- Holds an ultrasonic booster at its node, so that the mount stands still while the booster swells and shrinks 20,000 times a second.
- Datum: z = 0 at the node, positive away from the blade.
- The booster, in titanium grade 2, has a band 57.08 in diameter and 6 wide, centred on z = 0. Above the band it is 48 in diameter.
- A mounting plate with a 65 bore has a recess, 80 H7 and 2 deep, with its floor at z = 17.
- A clamp ring presses down at z = 25, inside a diameter of 80.2.
- Load: 300 N of cutting force toward +z. The stack's weight of some 50 N hangs the other way.
- It may warm by 40 K. Twenty-four a year.

Grip and softness have to meet in one ring. I turn it from titanium grade 2, like the booster, so that warming doesn't loosen the fit.

The lower end is 63 mm outside and bored to 57 mm, which grips the band with 0.08 mm of interference. That makes about 13 MPa of pressure and, with friction of 0.15, nearly 2 kN of hold against 50 N of weight. A lip of 53 mm bore sits above the band and takes the cutting force directly.

From the lip up to the flange the wall is only 1 mm thick over 12 mm. It flexes with the booster's swelling, yet 300 N stresses it by just 1.5 MPa.

The flange is 80 g6, to centre in the recess, and 8 mm thick, so that the clamp ring reaches it. The thin wall is turned last, while the rest is still stiff.

The part in build123d (millimetres):

```python
"""Nodal sleeve. The node lies on z = 0. The thin wall gives to the booster's swelling, so that the flange stands still."""

import math
from build123d import *

NODE_D = 57
NODE_W = 6
SLEEVE_D, SLEEVE_WALL, SLEEVE_LIP, SLEEVE_RISE, BOOSTER_RING, BOOSTER_RING_T = 63, 1, 2, 17, 80, 8


def outline(points, radius=0, plane=Plane.XY, sharp=()):
    """A polygon with rounded corners; the corners in sharp stay."""
    turns = sum(a[0] * b[1] - a[1] * b[0] for a, b in zip(points, [*points[1:], points[0]]))
    with BuildSketch(plane) as flat:
        Polygon(*(points if turns > 0 else points[::-1]), align=None)
        if radius:
            fillet([v for v in flat.vertices() if all(math.dist((v.X, v.Y), p) > 0.01 for p in sharp)], radius)
    return flat.sketch


def half_section(*points):
    """Half the section of a turned piece, from (diameter, z) corners."""
    return outline([(d / 2, z) for d, z in points], plane=Plane.XZ)


h, bore, top = NODE_W / 2, SLEEVE_D - 2 * SLEEVE_WALL, SLEEVE_RISE + BOOSTER_RING_T
lip, flange = NODE_D - 2 * SLEEVE_LIP, BOOSTER_RING - 0.02  # 80 g6
with BuildPart() as sleeve:
    revolve(half_section((NODE_D + 1, -h), (SLEEVE_D, -h), (SLEEVE_D, SLEEVE_RISE), (flange, SLEEVE_RISE), (flange, top), (bore, top),
        (bore, h + SLEEVE_LIP), (lip, h + SLEEVE_LIP), (lip, h), (NODE_D, h), (NODE_D, 0.5 - h)), Axis.Z)

result = sleeve.part
```
